Under the deck of a syringe pump, one frame ties two slide blocks together and carries the motor. Datum: z 0 is its top face, against the deck; x right and y back from the pump's centre.

The blocks stand on the frame by aluminium spacers, 8 mm across and 4 mm long, which pass freely through the plastic deck. The blocks are held by M4 screws from below at x -97.75, 62.5 and 75.5, each at y 24.5 and 48.5. With the motor stalled they bend the frame between them with up to 6,000 N mm.

The motor lies to the left of its mounting face at x 85, with its shaft at y 36.5, z -26.5. It has a 9 mm boss and M3-tapped ears at y 15.5 and 57.5, z -35.5. It must shift 1.5 mm down to tension a belt and 4.5 mm up to fit it; the belt's working pull is 40 N upward. An M4 earth stud goes at (20, 36.5). A 12 mm spring passes at (73.5, 62.5). The housing floor is at z -55.5. We build 1,500 a year, for dry indoor use.

Bending between the blocks sets the section. A flat 2 mm strip, 44.5 mm wide, would see about 250 MPa through the screw holes and could yield. A 13 mm lip bent down along the front raises the section modulus there to about 91 mm³, so 6,000 / 91 = 66 MPa. Galvanised mild steel carries that, laser cut and bent.

The right end is bent down 43 mm as the motor's bracket, so blocks and motor share one part and the belt's centre distance does not depend on the plastic. A 9.4 mm fork, open at the bottom, takes the boss from below. Two upright slots, 3.4 mm wide with 6 mm of travel, give the belt adjustment.

The top ends at y 55.5, 1 mm clear of the spring. Only the lowest 19 mm of the bracket widens to y 63, to reach the rear ear. A relief slot separates the two bends at the corner.

CAD program (OpenSCAD, mm):

```openscad
// Chassis. Carries the blocks, through the deck; its end is the motor's bracket

$fn = 96;
eps = 0.01;

WALL = 3;
DECK = 68;
SPACER_L = 4;
BLOCK_Z = DECK - WALL + SPACER_L;
AXIS_Y = 36.5;  // the lead screw
AXIS_H = 8.5;  // its height over the blocks' underside
AXIS_Z = BLOCK_Z + AXIS_H;
END_X = -88;
END_T = 19.5;
HOLDER_X = 56.5;
FIX_PITCH = 24;
HOLDER_FIX = [6, 19];
BELT_C = 39;
MOTOR_X = 85;
MOTOR_Z = AXIS_Z - BELT_C;
CAN_DROP = 9;
BOSS_D = 9;
EAR_PITCH = 42;
MOTOR_SLIDE = [-1.5, 4.5];  // down to tension the belt, up to pass it over the pulley's flange
CHASSIS_T = 2;
CHASSIS_Z = DECK - WALL;
CHASSIS_X = [-104, 77];
CHASSIS_Y = [11, 55.5, 63];
LIP_H = 13;
FLANGE_H = 43;
LUG_H = 19;
MOTOR_HOLE = 3.4;
CHASSIS_STUD = [20, AXIS_Y];
BLOCK_SCREWS = [
    for (x = concat([END_X - END_T / 2], [for (at = HOLDER_FIX) HOLDER_X + at]), s = [-1, 1])
        [x, AXIS_Y + s * FIX_PITCH / 2]
];
MOTOR_SCREWS = [for (s = [-1, 1]) [AXIS_Y + s * EAR_PITCH / 2, MOTOR_Z - CAN_DROP]];


// A slot along y, centred, by the distance between its ends' centres and its width.
module slot(pitch, d) {
    hull()
        for (s = [-1, 1])
            translate([0, s * pitch / 2]) circle(d = d);
}


// A flange that rises from the origin along +y, outside face on x = 0, with its bend (radius t inside) toward -x.
module bend_section(t, height) {
    steps = $fn / 4;
    function bend(r, a) = [-2 * t + r * cos(a), 2 * t + r * sin(a)];
    polygon(concat(
        [[-2 * t - eps, 0]],
        [for (i = [0:steps]) bend(2 * t, -90 + 90 * i / steps)],
        [[0, height], [-t, height]],
        [for (i = [0:steps]) bend(t, -90 * i / steps)],
        [[-2 * t - eps, t]]
    ));
}


module chassis_top() {
    left = CHASSIS_X[0];
    lip_end = CHASSIS_X[1];
    front = CHASSIS_Y[0];
    back = CHASSIS_Y[1];
    t = CHASSIS_T;
    difference() {
        polygon([
            [left, front + 2 * t], [lip_end + t, front + 2 * t], [lip_end + t, front],
            [MOTOR_X - t, front], [MOTOR_X - t, back], [left, back]
        ]);
        translate([lip_end + t / 2, front + 2 * t]) slot(2 * t, t);  // bend relief
        for (p = BLOCK_SCREWS)
            translate(p) circle(d = 4.5);
        translate(CHASSIS_STUD) circle(d = 4);
    }
}


// The chassis' flange below its bend, by y and by z from the chassis' top: a fork for the motor's boss, and slots for its screws.
module motor_bracket() {
    front = CHASSIS_Y[0];
    back = CHASSIS_Y[1];
    lug = CHASSIS_Y[2];
    down = MOTOR_SLIDE[0];
    up = MOTOR_SLIDE[1];
    difference() {
        translate([front, -FLANGE_H]) {
            square([back - front, FLANGE_H - 2 * CHASSIS_T]);
            square([lug - front, LUG_H]);
        }
        translate([AXIS_Y, -FLANGE_H])
            slot(2 * (MOTOR_Z + up - CHASSIS_Z + FLANGE_H), BOSS_D + 0.4);
        for (p = MOTOR_SCREWS)
            translate([p[0], p[1] + (down + up) / 2 - CHASSIS_Z])
                slot(up - down, MOTOR_HOLE);
    }
}


module chassis() {
    translate([0, 0, -CHASSIS_T])
        linear_extrude(CHASSIS_T) chassis_top();
    translate([CHASSIS_X[0], CHASSIS_Y[0], 0])
        rotate([-90, 0, -90])
            linear_extrude(CHASSIS_X[1] - CHASSIS_X[0]) bend_section(CHASSIS_T, LIP_H);
    translate([MOTOR_X + CHASSIS_T, CHASSIS_Y[0], 0])
        rotate([-90, 0, 0])
            linear_extrude(CHASSIS_Y[1] - CHASSIS_Y[0]) bend_section(CHASSIS_T, 3 * CHASSIS_T);
    translate([MOTOR_X, 0, 0])
        rotate([90, 0, 90])
            linear_extrude(CHASSIS_T) motor_bracket();
}

union() chassis();
```
